Standing on end, a wafer carrier rests on a flat stage and is guided sideways by two upright bearing pieces. This is one of them; the same piece fits left and right.

Origin: x from the carrier's centre plane, z up from its feet. The stage's guides need faces at x 57 and 61. The bearing face must be 6 mm above the end frame's outer face. The frame is 3 mm thick and offers countersunk M2 holes from its far side at x 59, z 125 and 55, with screws 6 mm long. Backing plate runs behind x 59 from z 0 to above z 135.

A round crossbar, 6 mm in diameter and tapped M2, butts against the inner side at z 112, its axis 3 mm above the frame. This piece holds its end, and nothing may project from the outer side. The carrier weighs 33 N loaded. Heat reaches 550 °C. Make 600 a year.

Both functional sizes exist as stock: bright 316L flat bar, 6 × 4 mm. Standing 6 mm high, its drawn edge is the bearing face and needs no milling. The 4 mm width gives the two guide faces. The shop only saws, drills, countersinks and taps.

It is 110 mm long, from z 135 down to z 25, which gives the guides a long face and stays on the backing plate. The two M2 threads, 10 and 80 mm from the upper end, go right through, so they drain. The screws enter by about 3 mm and stay under the bearing face.

The crossbar's screw passes through from the outer side, 23 mm from the upper end. Its 4.7 mm countersink keeps the head below the guide face and leaves 0.65 mm of steel at each edge. With the hole at half height, the same piece works on either side.

The model, in OpenSCAD:

```openscad
// Rail. The origin is the middle of its upper end, at x 59, z 135 on the carrier.
// Here x runs down the rail, y is the height off the frame (-3 to 3) and z the width, with the outer side at +2.

$fn = 96;
eps = 0.01;

WAFER_Z = 112;
FLOOR_X = 101.6;
SLOT_DEPTH = 10;
SCREW_D = 2;
CLEAR_D = 2.4;
SINK_D = 4.7;
NOSE = 6;
TIP_X = FLOOR_X - SLOT_DEPTH;
LEG_X = 59;
BRACE_Z = 191.5;
BRACE_ANGLE = 60;
RIB_W = 4;
RAIL_L = 110;
RAIL_SCREWS = [10, 80];

// The frame has a sloping brace above the rail. This is the height of its middle line above the carrier's feet,
// at x from the centre plane; at LEG_X it gives the rail's upper end, z 135.
function brace_z(x) = BRACE_Z + (x - TIP_X) * tan(BRACE_ANGLE);

RAIL_MOUTH = [brace_z(LEG_X) - WAFER_Z, 0, RIB_W / 2];

// Bar with tapped holes, NOSE high, which puts the bearing face 6 mm above the frame.
module runner(length, screws) {
    difference() {
        translate([0, -NOSE / 2, -RIB_W / 2])
            cube([length, NOSE, RIB_W]);
        for (x = screws)
            translate([x, 0, 0])
                rotate([90, 0, 0])
                    cylinder(h = NOSE + 2 * eps, d = SCREW_D, center = true);
    }
}

// Clearance hole down from the origin, with a 90 degree countersink.
module countersunk_hole(depth) {
    translate([0, 0, -depth - eps])
        cylinder(h = depth + 2 * eps, d = CLEAR_D);
    translate([0, 0, -SINK_D / 2])
        cylinder(h = SINK_D / 2 + eps, r1 = 0, r2 = SINK_D / 2 + eps);
}

difference() {
    runner(RAIL_L, RAIL_SCREWS);
    translate(RAIL_MOUTH)
        countersunk_hole(RIB_W);
}
```
